A toy puppy bows by swinging its front legs 55 degrees. This shell is the inner half of the left one, and the leg turns on it.

- Sizes count from the shoulder axis and the dog's centre plane. The body has a flat 25.5 mm out, a 20.3 mm bearing bore ending 20 mm out, and a slot 5 mm wide on a 14.8 mm radius, its end centres 55 degrees apart, through a 1.9 mm wall.
- A 5 mm hexagon shaft ends 27.5 mm out and brings up to 0.47 N m.
- The outer shell meets it 37 mm out.
- The wheel's axle is 13 mm forward and 70 mm down. Its drive has two mounting tabs 25 mm apart, 34.4 mm out: one 19 mm forward and 42.2 mm down, the other 5.3 mm back and 48.3 mm down.
- A 10 mm crossbar enters 24.7 mm forward and 65.3 mm down.
- A sole 40 mm wide and 21.5 mm long, half of it in each shell, fits into the paw's underside. It rises 16 degrees toward the back from a front edge 38 mm forward and 78.7 mm down. The wheel and its drive stand out through and behind it.
- A 3.4 x 4.5 mm plug must pass at the shoulder.
- A 90 N outward pull must not remove the leg. 100,000 a year.

The leg needs a bearing, a drive, a stop and a cable passage within about 17 mm of one axis, so I mould them all into this ABS shell.

A journal 20 mm across stands out from the leg's flat and turns in the body's bore. It is a 1.3 mm ring stiffened by a web, not a solid plug. The web is 4.3 mm thick to hold the screws, and solid for about 4 mm between each screw and the socket. That is twice the shell's wall, so it can sink or hold voids there, clear of the running face. Two washer-head screws, 7 mm across, go into its end at 7.7 mm radius. Their heads overlap the bore's edge by about 1 mm and hold the leg on, each carrying 45 N of a pull in line with the shoulder.

The hexagonal socket grips the shaft at its floor, which also stops it. Beside it a 4 x 5.6 mm window passes the plug. A 4.45 mm peg runs in the arc slot and stops the leg about one degree past its swing.

The leg's flat clears the body by 0.8 mm. Bosses seat the drive's tabs, and the screws that close the leg enter from this hidden side.

The model, in FreeCAD:

```python
"""Left inner leg. x runs outward from the dog's centre plane, y backward and z up from the floor; the shoulder axis lies at y = -2, z = 84."""

import math
import FreeCAD as App
import Part
from FreeCAD import Vector

X, Z = Vector(1, 0, 0), Vector(0, 0, 1)
SIDES = (1, -1)
WALL = 1.9
DRAFT, SHUT_OFF = 0.7, 3  # of walls; of a window's edges, along which core and cavity shut on each other
LIP = 1.2  # tongue at the seams
PLAY = 0.2
WASHER_SCREW = 5
PILOT, CLEAR, BOSS, WELL, WELL_BOSS, WELL_FLOOR = 1.85, 2.6, 5, 4.9, 7.3, 2
SHOULDER = (-2, 84)
FRONT_AXLE = (-15, 14)
LEG_SEAM = 37
LEG_FLAT = 26.3
SOLE_LEAN = 16
LEG_LUMPS = ((34, -2, 83, 18, 19.5, 21, 2.1, 0, 0),  # shoulder
             (38, -5, 53, 14, 19, 35, 2.3, -9, 12),  # forearm
             (37, -20, 20, 23, 24, 19, 2.4, 26, 16),  # paw
             (37, -33, 15, 26, 18, 23, 2.6, 19, 6),  # side toes
             (37, -38, 17, 15, 19, 23, 2.4, 13, 2),  # middle toe
             (LEG_FLAT - 30, 0, 100, 30, 70, 55, 12, 0, -3),  # flat toward the chest
             (37, -16, -19, 90, 90, 30, 12, SOLE_LEAN, -3))  # sole
LEG_CENTRE = Vector(LEG_SEAM, -10, 29)
LEG_SPOKES, LEG_STEPS, LEG_DRAFT = 104, 40, 1.2
LEG_SCREWS = ((-43, 14, 5), (-14, 69, 0), (6, 60, 0))
TAB = 1.6
DRIVE_X = 36
DRIVE_LEAN = 14
DRIVE_EARS = ((25.5, 12.5), (25.5, -12.5))
CHEST_FLAT = 25.5
JOURNAL_D = 20
JOURNAL_END = 20
SHAFT_FLATS = 5
SHAFT_HALF = 27.5
JOURNAL_SCREW_R, JOURNAL_SCREW_ANGLE, STOP_R, STOP_ANGLE, STOP_D = 7.7, 117, 14.8, -35, 4.5
WINDOW_R, WINDOW = 6.4, (4, 5.6)  # passes the motor's plug, 3.4 x 4.5
SOLE_AT, SOLE_HALF, SOLE_SPAN, SOLE_SCREW, SOLE_SEAT = (-40, 5.3), 20, (0, 21.5), (16.2, 16.5), 5
BAR_D = 10
BAR_FLAT = 4.2
ALONG_X = App.Rotation(Vector(1, 1, 1), 120)  # lays x, y, z along y, z, x


def peg(start, way, d, length, draft=DRAFT):
    """A round boss, pin or hole of diameter d at its start, narrowing by the draft (negative: widening)."""
    if not draft:
        return Part.makeCylinder(d / 2, length, start, way)
    return Part.makeCone(d / 2, d / 2 - length * math.tan(math.radians(draft)), length, start, way)


def outline(points, z, r=0.0, grow=0.0):
    """A polygon at height z with corners of radius r, or of a point's own third number, grown outward."""
    p = [Vector(q[0], q[1], z) for q in points]
    hand = math.copysign(1, sum(a.cross(b).z for a, b in zip(p, p[1:] + p[:1])))
    corners = []
    for k, q in enumerate(points):
        a, b = (p[k] - p[k - 1]).normalize(), (p[(k + 1) % len(p)] - p[k]).normalize()
        turn = math.atan2(a.cross(b).z, a.dot(b))
        tip = p[k] + (a + b).cross(Z) * (hand * grow / (1 + a.dot(b)))
        radius = q[2] if len(q) > 2 else r
        radius = radius and max(radius + grow * math.copysign(1, turn * hand), 0.1)
        back = radius * math.tan(abs(turn) / 2)
        corners.append((tip - a * back, tip + (b - a).normalize() * (radius / math.cos(turn / 2) - radius), tip + b * back))
    edges = []
    for (a, m, b), (c, _, _) in zip(corners, corners[1:] + corners[:1]):
        if (a - b).Length > 1e-6:
            edges.append(Part.Arc(a, m, b).toShape())
        if (c - b).Length > 1e-6:
            edges.append(Part.LineSegment(b, c).toShape())
    return Part.Wire(edges)


def prism(place, points, start, end, r=0.0, draft=DRAFT, grow=0.0):
    """A pad, rib or pocket along the z axis of a placement, with its outline at start and narrowing toward end by the draft."""
    first = outline(points, start, r, grow)
    if draft:
        last = outline(points, end, r, grow - abs(end - start) * math.tan(math.radians(draft)))
        solid = Part.makeLoft([first, last], True, True)
    else:
        solid = Part.Face(first).extrude(Z * (end - start))
    return solid.transformed(place.toMatrix())


def around(u, v, wide, high):
    return [(u - wide / 2, v - high / 2), (u + wide / 2, v - high / 2), (u + wide / 2, v + high / 2), (u - wide / 2, v + high / 2)]


def polar(r, degrees):
    return r * math.cos(math.radians(degrees)), r * math.sin(math.radians(degrees))


def hexagon(flats):
    return [polar(flats / math.sqrt(3), 60 * k) for k in range(6)]


def spline(points, first, last):
    """A cubic spline through points at parameters 0, 1, 2..., with the given derivatives at its ends."""
    n = len(points) - 1
    factors, slopes = [0.0], [first]
    for k in range(1, n):
        factors.append(1 / (4 - factors[-1]))
        slopes.append(((points[k + 1] - points[k - 1]) * 3 - slopes[-1]) * factors[-1])
    slopes.append(last)
    for k in range(n - 1, 0, -1):
        slopes[k] = slopes[k] - slopes[k + 1] * factors[k]
    poles = [points[0], points[0] + first * (1 / 3)]
    for k in range(1, n):
        poles.append((points[k] + slopes[k] * (1 / 3)) * 2 - (points[k + 1] - slopes[k + 1] * (1 / 3)))
    poles += [points[n] - last * (1 / 3), points[n]]
    bspline = Part.BSplineCurve()
    bspline.buildFromPolesMultsKnots(poles, [4] + [1] * (n - 1) + [4], [float(k) for k in range(n + 1)], False, 3)
    return bspline.toShape()


def curve(points, kink=0.0):
    """A smooth closed curve through points, in four arcs."""
    n, p = len(points) // 4, list(points) * 2

    def way(k, lean=0.0):
        return ((p[k + 1] - p[k - 1]) * 8 - (p[k + 2] - p[k - 2])) * (1 / 12) + (p[k + 1] + p[k - 1] - p[k] * 2) * lean

    return Part.Wire([spline(p[k:k + n + 1], way(k, kink), way(k + n)) for k in range(0, 4 * n, n)])


def lofted(rings):
    """A solid through rings of points; the faint kink in the last ring makes the loft pair them point for point."""
    wires = [curve(ring) for ring in rings[:-1]] + [curve(rings[-1], 0.05)]
    return Part.makeLoft(wires, True, False, False, 8)


def clay(lumps):
    """How far a point lies outside the blended lumps of a skin."""
    lumps = [(*lump[:7], *polar(1, lump[7]), lump[8]) for lump in lumps]

    def height(x, y, z):
        whole = None
        for cx, cy, cz, a, b, c, n, cos, sin, blend in lumps:
            u, v, w = abs(x - cx) / a + 1e-9, abs((y - cy) * cos + (z - cz) * sin) / b, abs((z - cz) * cos - (y - cy) * sin) / c
            m = (u ** n + v ** n + w ** n) ** (1 / n)
            d = (m - 1) / math.hypot((u / m) ** (n - 1) / a, (v / m) ** (n - 1) / b, (w / m) ** (n - 1) / c)
            if whole is None:
                whole = d
            elif blend > 0:
                whole = min(whole, d) - max(blend - abs(whole - d), 0) ** 3 / (6 * blend ** 2)
            else:
                whole = max(whole, -d) + max(-blend - abs(whole + d), 0) ** 3 / (6 * blend ** 2)
        return whole

    return height


leg_height = clay(LEG_LUMPS)


def reach(way, depth=0.0, guess=10.0):
    """The distance from the leg's centre, along way, to the surface that lies depth under its skin."""
    (x, y, z), (i, j, k) = LEG_CENTRE, way
    t, before, slope = guess, None, 1.0
    for _ in range(60):
        d = leg_height(x + i * t, y + j * t, z + k * t) + depth
        if abs(d) < 0.002:
            break
        if before:
            slope = min(max((d - before[1]) / (t - before[0]), 0.15), 3)
        before, t = (t, d), t - min(max(d / slope, -4), 4)
    return t


def spokes():
    """Directions in the seam's plane at even steps along the rim, closer where it turns, with the slope that gives each its draft."""
    count = 360
    ways = [Vector(0, -math.sin(math.radians(k)), math.cos(math.radians(k))) for k in range(count + 1)]
    rim = [way * reach(way) for way in ways]
    sides = [b - a for a, b in zip(rim, rim[1:])]
    run = [0.0]
    for k, side in enumerate(sides):
        turn = math.degrees(side.getAngle(sides[k - 1]) + side.getAngle(sides[(k + 1) % count]))
        run.append(run[-1] + side.Length + 0.06 * turn)
    out, k = [], 0
    for n in range(LEG_SPOKES):
        s = run[-1] * n / LEG_SPOKES
        while run[k + 1] <= s:
            k += 1
        way = (rim[k] + sides[k] * ((s - run[k]) / (run[k + 1] - run[k]))).normalize()
        out.append((way, math.tan(math.radians(LEG_DRAFT)) / max(way.cross(sides[k]).Length / sides[k].Length, 0.25)))
    return out


SPOKES = spokes()


def profiles(depth):
    """For each spoke, (radius, height) from the rim to the crown on the chest's side; drafted, and meeting the other side on one rim."""
    out = {1: [], -1: []}
    tops = {side: reach(X * side, depth, 20) for side in SIDES}
    for way, slope in SPOKES:
        rim = reach(way, depth)
        for side in SIDES:
            t, row = rim, []
            for k in range(LEG_STEPS):
                c, s = polar(1, 89.3 * (1 - (1 - k / (LEG_STEPS - 1)) ** 1.25))
                c, s = rim * c, tops[side] * s
                size = math.hypot(c, s)
                c, s = c / size, s / size
                t = reach(way * c + X * (side * s), depth, t)
                row.append([t * c, t * s])
            for upper, lower in zip(row[::-1], row[-2::-1]):
                lower[0] = max(lower[0], upper[0] + slope * max(upper[1] - lower[1], 0))
            out[side].append(row)
        rim = max(out[side][-1][0][0] for side in SIDES)
        for side in SIDES:
            short = rim - out[side][-1][0][0]
            for k, point in enumerate(out[side][-1]):
                point[0] += short * max(1 - 1.6 * k / LEG_STEPS, 0) ** 2
    return out[-1]


PROFILES = {depth: profiles(depth) for depth in (0.0, WALL)}


def half(depth=0.0):
    """The solid on the chest's side of the seam, lofted through rings; under the skin it is the room, which runs on past the seam."""
    rows = list(zip(SPOKES, PROFILES[depth]))
    rings = [[LEG_CENTRE + way * row[k][0] - X * row[k][1] for (way, _), row in rows] for k in range(LEG_STEPS)]
    if depth:
        rings = [[LEG_CENTRE + way * (row[0][0] + 2 * slope) + X * 2 for (way, slope), row in rows]] + rings
    crown = rings[-1]
    middle = sum(crown, Vector()) * (1 / LEG_SPOKES)
    normal = sum(((a - middle).cross(b - middle) for a, b in zip(crown, crown[1:] + crown[:1])), Vector()).normalize()
    rings[-1] = [p - normal * (p - middle).dot(normal) for p in crown]
    return lofted(rings)


def seam_band(share, start, end):
    """A slice inside the rim, share of the way through the wall, from start to end toward the chest."""
    rim = [LEG_CENTRE + way * (a[0][0] + share * (b[0][0] - a[0][0])) - X * start
           for (way, _), a, b in zip(SPOKES, PROFILES[0.0], PROFILES[WALL])]
    return Part.Face(curve(rim)).extrude(X * (start - end))


def rebate():
    return seam_band(0.47, -1, LIP + PLAY).cut(seam_band(1.1, -2, 3))


def pilot_bosses(points, way, length=60):
    return [peg(p, way, BOSS, length, -DRAFT) for p in points]


def pilot(start, way, depth):
    return peg(start - way * 0.5, way, PILOT, depth + 0.5, 0.6)


def well_bosses(points, way, length=90):
    return [peg(p, -way, WELL_BOSS, length, -DRAFT) for p in points]


def wells(points, way, length=90):
    return [hole for p in points for hole in (peg(p - way * WELL_FLOOR, -way, WELL, length, -DRAFT), peg(p + way, -way, CLEAR, WELL_FLOOR + 2, 0))]


def stubs(screws, points, way):
    """What of the well bosses stands past the seam."""
    return [peg(p, -way, WELL_BOSS, past, -DRAFT) for (_, _, past), p in zip(screws, points) if past]


LEG_BOSSES = [Vector(LEG_SEAM + past, u, v) for u, v, past in LEG_SCREWS]  # where each pair of bosses meets
SOLE = App.Placement(Vector(LEG_SEAM, *SOLE_AT), App.Rotation(X, SOLE_LEAN))
SOLE_BOW = SOLE_HALF * math.tan(math.radians(SHUT_OFF))  # the paw's opening widens toward the seam
WHEEL_SLOT = ((-12.6, 11.3), (0, 11, 0), (12.6, 11.3), (12.6, 41.1), (0, 41.8, 0), (-5, 41.5), (-12.6, 37.6))
BAR_AT = SOLE.multVec(Vector(0, SOLE_SCREW[1], SOLE_SEAT + BAR_FLAT))
DRIVE = App.Placement(Vector(DRIVE_X, *FRONT_AXLE), App.Rotation(X, 90 - DRIVE_LEAN) * ALONG_X)
DRIVE_SEATS = [DRIVE.multVec(Vector(u, v, -TAB)) for u, v in DRIVE_EARS]


def sole_outline(bow):
    low, high = SOLE_SPAN
    return [(0, low - bow, 0), (SOLE_HALF, low, 9), (SOLE_HALF, high, 1),
            (0, high + bow, 0), (-SOLE_HALF, high, 1), (-SOLE_HALF, low, 9)]


def paw_openings():
    return [prism(SOLE, sole_outline(SOLE_BOW), -2, SOLE_SEAT - 0.1, draft=0, grow=PLAY), prism(SOLE, WHEEL_SLOT, -2, 12, 1, 0)]


JOURNAL_SEATS = [Vector(JOURNAL_END - PLAY, *SHOULDER) + Vector(0, *polar(s * JOURNAL_SCREW_R, JOURNAL_SCREW_ANGLE)) for s in SIDES]
WINDOW_ANGLE = JOURNAL_SCREW_ANGLE - 90


def on_shoulder(angle):
    """The placement along the shoulder axis, turned about it."""
    return App.Placement(Vector(0, *SHOULDER), App.Rotation(X, angle) * ALONG_X)


def bar_hole():
    return peg(Vector(5, BAR_AT.y, BAR_AT.z), X, BAR_D + 0.5, 16)


def inner_leg_holes():
    """For the shoulder shaft, the motor's plug and the screws."""
    socket = prism(on_shoulder(0), hexagon(SHAFT_FLATS - 0.09), SHAFT_HALF, JOURNAL_END - 1, draft=-0.55)  # grips at its floor, which stops the shaft
    mouth = peg(Vector(JOURNAL_END - 1, *SHOULDER), X, SHAFT_FLATS + 2.2, 2.2, 30)
    window = prism(on_shoulder(WINDOW_ANGLE), around(WINDOW_R, 0, *WINDOW), JOURNAL_END, JOURNAL_END + 9.7, 1.2, 0.55)
    return [socket, mouth, window, *wells(LEG_BOSSES, X, 30), *(pilot(p, X, WASHER_SCREW + 0.8) for p in JOURNAL_SEATS)]


def make_left_inner_leg():
    """Two washer-head screws in the end of its journal keep it on the torso."""
    wall, end = Vector(LEG_FLAT + 0.6, *SHOULDER), Vector(JOURNAL_END - PLAY, *SHOULDER)
    stop = Vector(CHEST_FLAT - WALL - 0.3, *SHOULDER) + Vector(0, *polar(STOP_R, STOP_ANGLE))
    fittings = [*well_bosses(LEG_BOSSES, X), *pilot_bosses(DRIVE_SEATS, -X), peg(Vector(SHAFT_HALF + 2, *SHOULDER), -X, 8.2, 10, -DRAFT)]
    room = half(WALL).cut(fittings)  # the hollow of the shell: its bosses are what is taken from it
    leg = half().cut(room).cut(rebate())
    journal = peg(wall, -X, JOURNAL_D, wall.x - end.x).cut(peg(end - X, X, JOURNAL_D - 2.6, wall.x - end.x + 1))
    web = prism(on_shoulder(JOURNAL_SCREW_ANGLE), around(0, 0, JOURNAL_D - 1.7, 4.3), wall.x, end.x)
    leg = leg.fuse([*stubs(LEG_SCREWS, LEG_BOSSES, X), journal, peg(wall, -X, 8.4, wall.x - end.x), web,
                    peg(stop, X, STOP_D - 0.05, LEG_FLAT + 1.5 - stop.x, -DRAFT)])
    return leg.cut([peg(stop + X * 1.4, X, STOP_D - 2.8, 6, -DRAFT), *paw_openings(), bar_hole(), *inner_leg_holes(),
                    *(pilot(p, -X, 6.2) for p in DRIVE_SEATS)])


result = make_left_inner_leg()
Part.show(result)
```
